A wheelchair's backrest has two uprights, and this part joins them at the top. A helper also takes hold of it to push the chair when the power is off.

- End fittings on the uprights leave 427.6 mm between their flanges. Each has a straight round spigot 20 mm long that is glued into the end of this part, and so stops it from turning. The spigots' diameter can be made to suit.
- The top edge of the back panel lies 19 mm below the line between the fittings. Fingers need at least 30 mm between panel and bar in the middle.
- Pushing a 100 kg rider up a 6 degree ramp takes about 150 N, at right angles to the back.
- It should be light and pleasant to hold.
- We need five a year.

A straight bar would leave only about 12 mm above the panel, too little for fingers. So the bar is bowed: it rises 26 mm in the middle and leaves 38 mm there.

Tube is light and round in the hand. I use 6061-T6, 14.29 mm outside with a 2 mm wall, bent in the softer T4 temper, then aged to T6 and anodised. Annealed tube won't do, as ageing alone doesn't harden it. At mid-span 150 N gives at most 150 x 428 / 4 = 16 N m. On a section modulus of 209 mm³ that is 77 MPa, about a third of yield.

Each end stays straight for 30 mm, so the 20 mm spigot never meets a bend. Then come a 14 degree bend of 57 mm radius, a 30 mm straight, and one long curve of about 580 mm radius across the middle. All bends lie in one plane, which keeps the bending simple to set up.

The model, in OpenSCAD:

```openscad
// Top bar.

$fn = 96;

TUBE = 17.462;
HALF = TUBE / 2;
TOP_BAR_D = 14.287;
BAR_WALL = 2;
LEG_X = 250;
PLUG_FLANGE = 3;
CHANNEL_HALF = HALF + 2.4;
BACK_WASHER = 4.6;
UPRIGHT_X = LEG_X - CHANNEL_HALF - BACK_WASHER - HALF;
BOW_ANGLE = 14;
BOW_END = 30;
BOW_R = 57;
BOW_STRAIGHT = 30;
TOP_BAR_L = 2 * (UPRIGHT_X - HALF - PLUG_FLANGE);
BOW_MID_R = (TOP_BAR_L / 2 - BOW_END - BOW_STRAIGHT * cos(BOW_ANGLE)) / sin(BOW_ANGLE) - BOW_R;

KNEE_X = -TOP_BAR_L / 2 + BOW_END;
BOW_MID_Y = BOW_R * (1 - cos(BOW_ANGLE)) + BOW_STRAIGHT * sin(BOW_ANGLE)
    - BOW_MID_R * cos(BOW_ANGLE);  // centre of the middle arc
KNEE_STEPS = 16;
BOW_STEPS = 64;
eps = 0.1;

// Stations along the bar's centre line: [x, y, heading]
function bar_path(extra) = concat(
    [[-TOP_BAR_L / 2 - extra, 0, 0]],
    [for (i = [0:KNEE_STEPS]) let (a = BOW_ANGLE * i / KNEE_STEPS)
        [KNEE_X + BOW_R * sin(a), BOW_R * (1 - cos(a)), a]],
    [for (i = [0:BOW_STEPS]) let (a = BOW_ANGLE * (1 - 2 * i / BOW_STEPS))
        [-BOW_MID_R * sin(a), BOW_MID_Y + BOW_MID_R * cos(a), a]],
    [for (i = [0:KNEE_STEPS]) let (a = BOW_ANGLE * (1 - i / KNEE_STEPS))
        [-KNEE_X - BOW_R * sin(a), BOW_R * (1 - cos(a)), -a]],
    [[TOP_BAR_L / 2 + extra, 0, 0]]
);

// Round rod swept along the bowed path, longer by extra at each end
module bowed_rod(d, extra = 0) {
    path = bar_path(extra);
    n = $fn;
    last = len(path) - 1;
    points = [
        for (p = path, j = [0:n - 1])
            let (t = 360 * j / n, u = d / 2 * cos(t))
            [p[0] - u * sin(p[2]), p[1] + u * cos(p[2]), d / 2 * sin(t)]
    ];
    sides = [
        for (i = [0:last - 1], j = [0:n - 1])
            let (k = (j + 1) % n)
            [i * n + j, (i + 1) * n + j, (i + 1) * n + k, i * n + k]
    ];
    ends = [
        [for (j = [0:n - 1]) j],
        [for (j = [0:n - 1]) last * n + n - 1 - j]
    ];
    polyhedron(points = points, faces = concat(sides, ends), convexity = 4);
}

difference() {
    bowed_rod(TOP_BAR_D);
    bowed_rod(TOP_BAR_D - 2 * BAR_WALL, eps);
}
```
